This plate closes the top of a welded column and ties its four posts together. The column, about 1,050 kg, is also craned into place by it.

Datum: the column's centreline, y to the rear.
- Four posts of 120 mm square tube with 8 mm walls end under it, at x ±470, y 75 and y 605. They are open at the top.
- Side walls and two rail beams end under it too.
- Four M20 eye bolts with shanks 30 mm long are used for lifting.
- A bellows hangs from its underside, held by a strip with four M6 screws at x ±70 and ±210, y 64.
- Nothing limits its height, but welding spatter falls on it.
- Yearly need: 20.

At 1,090 by 680 mm the plate stands 15 mm proud of the posts all round, which leaves a ledge for the fillet welds.

The eye bolts set the thickness. 20 mm of S355 gives an M20 thread one diameter of engagement, ample for half of 1,050 kg each, as a stiff column on four slings may hang from only two: 525 kg, or 740 kg along a sling at 45°. The threads go right through, at x ±495, y 50 and y 630. There the last 10 mm of each shank ends inside a post's hollow, and the pull goes almost straight into the post.

The four bellows holes are tapped from below and stay blind, so no water or dust runs through onto the bellows. The outline is laser-cut, and the holes are drilled in a jig.

The part in build123d (millimetres):

```python
"""Top plate."""

import math
from typing import NamedTuple
from build123d import *

def tan(degrees):
    return math.tan(math.radians(degrees))


def grid(xs, ys):
    return [(x, y) for x in xs for y in ys]


def both(value):
    return (-value, value)


TOP_W, TOP_D, TOP_T, TOP_R = 1090, 680, 20, 10
EYES = grid(both(495), (50, 630))
STRIP_Y = 64
STRIP_SCREWS = (-210, -70, 70, 210)
PITCH = {4: 0.7, 5: 0.8, 6: 1, 8: 1.25, 10: 1.5, 12: 1.75, 14: 2, 16: 2, 20: 2.5, 22: 1.5, 25: 1.5, 32: 1.5}
TAP_DRILL = {4: 3.3, 5: 4.2, 6: 5, 8: 6.8, 10: 8.5, 12: 10.2, 14: 12, 16: 14, 20: 17.5, 25: 23.5, 32: 30.5}


class Holes(NamedTuple):
    """Like holes in one face, whose normal points out of the metal; depth is that of the full diameter."""

    face: Plane
    at: list
    d: float
    depth: float
    thread: float = 0
    thread_l: float = 0
    counterbore: tuple = ()
    countersink: float = 0
    reamed: bool = False
    fine_pitch: float = 0


def top(z):
    return Plane.XY.offset(z)


def under(z):
    """The underside at z; its points keep their x, but their y is reversed."""
    return Plane((0, 0, z), x_dir=(1, 0, 0), z_dir=(0, 0, -1))


def seen_from(face, at):
    return [(x, -y) for x, y in at] if face.z_dir.Z < -0.99 else list(at)


def tapped(face, at, d, length, depth=None):
    return Holes(face, seen_from(face, at), TAP_DRILL[d], depth or length + 3 * PITCH[d], d, length)


def tapped_through(face, at, d, thickness):
    return tapped(face, at, d, thickness + 2 * PITCH[d], thickness + 4 * PITCH[d])


TOP_HOLES = [tapped_through(top(TOP_T), EYES, 20, TOP_T), tapped(under(0), grid(STRIP_SCREWS, (STRIP_Y,)), 6, 13)]


def section(*profile):
    """A half section of (radius, z) points, for a revolve about z."""
    with BuildSketch(Plane.XZ) as sketch:
        Polygon(*profile, align=None)
    return sketch.sketch


def drill(groups):
    for holes in groups:
        r = holes.d / 2
        mouth = [(r, 0)]
        if holes.thread:
            mouth = [(holes.thread / 2, 0), (holes.thread / 2, -holes.thread_l), (r, -holes.thread_l)]
        elif holes.counterbore:
            mouth = [(holes.counterbore[0] / 2, 0), (holes.counterbore[0] / 2, -holes.counterbore[1]), (r, -holes.counterbore[1])]
        elif holes.countersink:
            mouth = [(holes.countersink / 2, 0), (r, r - holes.countersink / 2)]
        with BuildPart(mode=Mode.PRIVATE) as tool:
            revolve(section((0, 0), *mouth, (r, -holes.depth), (0, -holes.depth - r / tan(59))), Axis.Z)
        with Locations(*[holes.face.location * Pos(x, y) for x, y in holes.at]):
            add(tool.part, mode=Mode.SUBTRACT)


def rectangle(x0, x1, y0, y1, radius=0, mode=Mode.ADD):
    with Locations(((x0 + x1) / 2, (y0 + y1) / 2)):
        if radius:
            RectangleRounded(abs(x1 - x0), abs(y1 - y0), radius, mode=mode)
        else:
            Rectangle(abs(x1 - x0), abs(y1 - y0), mode=mode)


with BuildPart() as plate:
    with BuildSketch():
        rectangle(-TOP_W / 2, TOP_W / 2, 0, TOP_D, TOP_R)
    extrude(amount=TOP_T)
    drill(TOP_HOLES)

result = plate.part
```
